- Locks a vertical ram by hand while people work on the machine.
- Datum: the front face of a 24 mm plate with an M27 x 2 thread right through it. The ram's wall begins 48 mm in front, is 6 mm thick and has 25 mm holes.
- Behind the plate, a lock nut 13.5 mm high sits on the same thread. A ledge lies 37 mm below the axis.
- Locked, the full diameter must pass the whole wall, and the fitter must feel when it is home. Backed off by 25 mm, it stays in the plate and clears the ram.
- Load: 2.6 kN of weight, or 11.8 kN if the motor pushes too.
- 40 a year.

The wall loads the bolt 51 mm from the plate. Weight alone gives 90 MPa at the thread's root, but with the motor pushing it is 416 MPa. Mild steel would bend, so the bolt is heat-treated 42CrMo4.

Its length adds up from the neighbours: 13.5 nut + 24 plate + 48 gap + 6 wall + 2.5 over + 6 point = 100 mm under the head. With the nut against the plate, the head bears on it exactly when the pin is home; on a blank wall it stops about 15 mm short, which the fitter sees. A nut wound back to the head only moves that gap to the plate, so the pin is home only when there is no gap on either side of the nut.

The plain pin is 24 mm, so it passes the thread and enters the 25 mm hole. The thread ends 64 mm from the head and still fills the plate when the bolt is backed off; the tip is then 10 mm clear of the ram.

It is turned from hexagon bar, whose 36 mm flats remain as the head, and blackened.

CAD program (CadQuery, mm):

```python
"""Service bolt. Its plain pin locks the ram. It is home only when its head bears on the lock nut and the nut on the plate: on the ram's wall it stops 15 short.
z = 0 is under the head, 37.5 behind the plate's front face when locked; the point is toward -z."""

import math

import cadquery as cq

SERVICE_BOLT_L = 100
SERVICE_THREAD = 27
SERVICE_THREAD_L = 64
SERVICE_PIN_D = 24
SERVICE_POINT = 6
SERVICE_FLATS = 36
SERVICE_HEAD_H = 17
SERVICE_RELIEF_L = 4


SERVICE_PROFILE = [  # radius and z, from the point to the head
    (SERVICE_PIN_D / 2 - SERVICE_POINT / 2, -SERVICE_BOLT_L), (SERVICE_PIN_D / 2, SERVICE_POINT - SERVICE_BOLT_L),
    (SERVICE_PIN_D / 2, -SERVICE_THREAD_L), (SERVICE_THREAD / 2, (SERVICE_THREAD - SERVICE_PIN_D) / 2 - SERVICE_THREAD_L),
    (SERVICE_THREAD / 2, -SERVICE_RELIEF_L), (SERVICE_PIN_D / 2, -SERVICE_RELIEF_L), (SERVICE_PIN_D / 2, 0)]

head = cq.Workplane("XY").polygon(6, SERVICE_FLATS / math.cos(math.pi / 6)).extrude(SERVICE_HEAD_H)

bolt = (
    cq.Workplane("XZ")
    .polyline([(0, -SERVICE_BOLT_L), *SERVICE_PROFILE, (0, 0)])
    .close()
    .revolve(360, (0, 0, 0), (0, 1, 0))
    .union(head)
)

result = bolt
```
